Background: a rescue buoy's control board needs its own dry room under the hatch, in case the hatch leaks. A flat metal floor is given; this part is the rest. 500 a year, IP67.

From the floor's top and centre:
- Eight M3 studs, 12 mm sheet and all, at (±50, ±59.5), (0, ±59.5) and (±71, 0). The floor's uprights stand at x = ±80.
- Board: 66 x 92 x 1.6 mm, holes at 56 x 82. Its sealed sockets point up and need the roof's inside 10 mm above the board; ribbons and plugs need 22 mm below it.
- Board sockets: M12 at (0, 38), (0, -37) and (±17, 27); 6.35 mm at (27, 16).
- Two M16 cable sockets at (±48, 0), and an M12 vent wherever there is room.
- Plugs under the hatch hang down to 45.8 mm above the floor.
- Knocks of 50 g; a battery fault must not set it alight.

All the openings are in the roof, so I make a hood: the board hangs under it with its sockets through, and the whole lifts off the floor for repair. So many holes, posts and a groove come best from one injection moulding. PC-ABS of grade V0 is tough and puts itself out.

The tub is 130 x 107 mm and 40 high, which stays nearly 6 mm under the hatch's plugs. Walls are 2.4 mm, with 1 degree of draft. Four posts, 10 mm long, set the board at the sockets' distance; thread-forming screws hold it.

A flange of 153 x 130 mm, 4 thick, carries the eight stud holes. The O-ring's groove, for a 2.5 mm cord, runs inside them, so no stud opens the room. It lies close to the tub's wall, where the flange is stiffest. The vent goes at (-20, -8), clear of the sockets' nuts.

CAD program (FreeCAD, mm):

```python
"""Electronics box. A hood; z = 0 is its rim. The control board hangs from posts under its roof."""

import math

import FreeCAD as App
import Part
from FreeCAD import Vector

CORD_SQUEEZE, GROOVE_WIDE = 0.25, 1.3  # every O-ring loses a quarter of its cord, in a groove of 1.3 cords
BOX_CORD = 2.5
CLEAR = {3: 3.4, 4: 4.5, 5: 5.5}
DRAFT, ROOT_R = 1, 0.8  # of the moulded pieces
BOX_SIZE, BOX_H, BOX_T, BOX_FLANGE, BOX_FLANGE_T = (130, 107, 12), 40, 2.4, (153, 130, 25), 4
BOX_STUD_X = 50
BOX_STUD_LAND = 6
BOX_CORD_LAND = 0.6
BOX_VENT_AT, BOX_LINK_X, BOARD_POST = (-20, -8), 48, 10
BOARD_Z = BOX_H - BOX_T - BOARD_POST
CONTROL_HOLES = (82, 56)
DECK_AT, RECEIVER_AT, RADIO_AT, LAMPS_AT = (38, 0), (-37, 0), (16, 27), [(27, 17), (27, -17)]
M16, M12, SMA = (16, 0.75, 20, 19, 20, 28, 24), (12, 1, 17, 15, 15, 26, 20), (6.35, 0.7, 10, 8, 9, 14, 12)
VENT_D = 12
PILOT_29_PC = 2.45


def corners_of(length, width, y0=0):
    return [(x * length / 2, y0 + y * width / 2) for x in (-1, 1) for y in (-1, 1)]


def grown(shape, more):
    """A rounded rectangle of (length, width, radius), made larger all round."""
    return shape[0] + 2 * more, shape[1] + 2 * more, shape[2] + more


def groove_of(cord):
    """Width and depth of an O-ring's groove."""
    return round(GROOVE_WIDE * cord, 1), round((1 - CORD_SQUEEZE) * cord, 1)


def rounded(length, width, radius, z=0):
    """The outline of a rounded rectangle at height z."""
    x, y = length / 2 - radius, width / 2 - radius
    edges, last = [], Vector(x, -y - radius, z)
    for cx, cy, start in ((x, -y, -90), (x, y, 0), (-x, y, 90), (-x, -y, 180)):
        a, b, c = [
            Vector(cx + radius * math.cos(math.radians(t)), cy + radius * math.sin(math.radians(t)), z)
            for t in (start, start + 45, start + 90)
        ]
        if edges:
            edges.append(Part.LineSegment(last, a).toShape())
        edges.append(Part.Arc(a, b, c).toShape())
        last = c
    edges.append(Part.LineSegment(last, Vector(x, -y - radius, z)).toShape())
    return Part.Wire(edges)


def drafted(shape, height):
    """A rounded rectangle raised from z = 0, its sides leaning inward by the draft."""
    top = grown(shape, -height * math.tan(math.radians(DRAFT)))
    return Part.makeLoft([rounded(*shape), rounded(*top, z=height)], True, True)


def frame_of(line, width):
    """A strip along a rounded rectangle."""
    outer = Part.Face(rounded(*grown(line, width / 2)))
    return outer.cut(Part.Face(rounded(*grown(line, -width / 2))))


BOX_CORD_LINE = grown(BOX_SIZE, BOX_CORD_LAND)
STUD_LINE = grown(BOX_SIZE, BOX_STUD_LAND)
BOX_STUDS = [(x * BOX_STUD_X, y * STUD_LINE[1] / 2) for x in (-1, 0, 1) for y in (-1, 1)] + [(x * STUD_LINE[0] / 2, 0) for x in (-1, 1)]
BOX_LINKS = [(side * BOX_LINK_X, 0) for side in (1, -1)]
FLIP = App.Rotation(Vector(1, 0, 0), 180)
CONTROL = App.Placement(Vector(0, 0, BOARD_Z), App.Rotation(Vector(0, 0, 1), 90) * FLIP)  # the board in the box, its parts toward the floor


def tub(inset):
    height = BOX_H - inset
    body = drafted(grown(BOX_SIZE, -inset), height)
    return body.makeFillet(4 - inset, [e for e in body.Edges if e.CenterOfMass.z > height - 0.01])


def in_box(board, points):
    return [tuple(board.multVec(Vector(x, y, 0)))[:2] for x, y in points]


roof, (width, depth) = BOX_H - BOX_T, groove_of(BOX_CORD)
posts = in_box(CONTROL, corners_of(*CONTROL_HOLES))
ways = [(VENT_D, [BOX_VENT_AT]), (M12[0], in_box(CONTROL, [DECK_AT, RECEIVER_AT, *LAMPS_AT])), (SMA[0], in_box(CONTROL, [RADIO_AT])),
        (M16[0], BOX_LINKS)]

box = drafted(BOX_FLANGE, BOX_FLANGE_T).fuse(tub(0)).removeSplitter()
# where the tub stands on the flange
foot = [
    e for e in box.Edges
    if abs(e.CenterOfMass.z - BOX_FLANGE_T) < 0.01
    and abs(e.CenterOfMass.x) < BOX_SIZE[0] / 2
    and abs(e.CenterOfMass.y) < BOX_SIZE[1] / 2
]
box = box.makeFillet(2, foot)
box = box.cut(tub(BOX_T))
box = box.cut(frame_of(BOX_CORD_LINE, width).extrude(Vector(0, 0, depth)))
for x, y in BOX_STUDS:
    box = box.cut(Part.makeCone(CLEAR[3] / 2, CLEAR[3] / 2 + 0.06, BOX_FLANGE_T, Vector(x, y, 0)))

post_tip = 3 - BOARD_POST * math.tan(math.radians(DRAFT))
for x, y in posts:
    box = box.fuse(Part.makeCone(post_tip, 3, BOARD_POST, Vector(x, y, roof - BOARD_POST)))
box = box.removeSplitter()
roots = [
    e for e in box.Edges
    if isinstance(e.Curve, Part.Circle)
    and abs(e.Curve.Radius - 3) < 0.01
    and abs(e.CenterOfMass.z - roof) < 0.01
]
box = box.makeFillet(ROOT_R, roots)
for x, y in posts:
    box = box.cut(Part.makeCone(PILOT_29_PC / 2 + 0.06, PILOT_29_PC / 2 - 0.06, BOARD_POST + 0.5, Vector(x, y, roof - BOARD_POST)))
for d, places in ways:
    for x, y in places:
        box = box.cut(Part.makeCone(d / 2 + 0.15, d / 2 + 0.1, BOX_T, Vector(x, y, roof)))

result = box
Part.show(result)
```
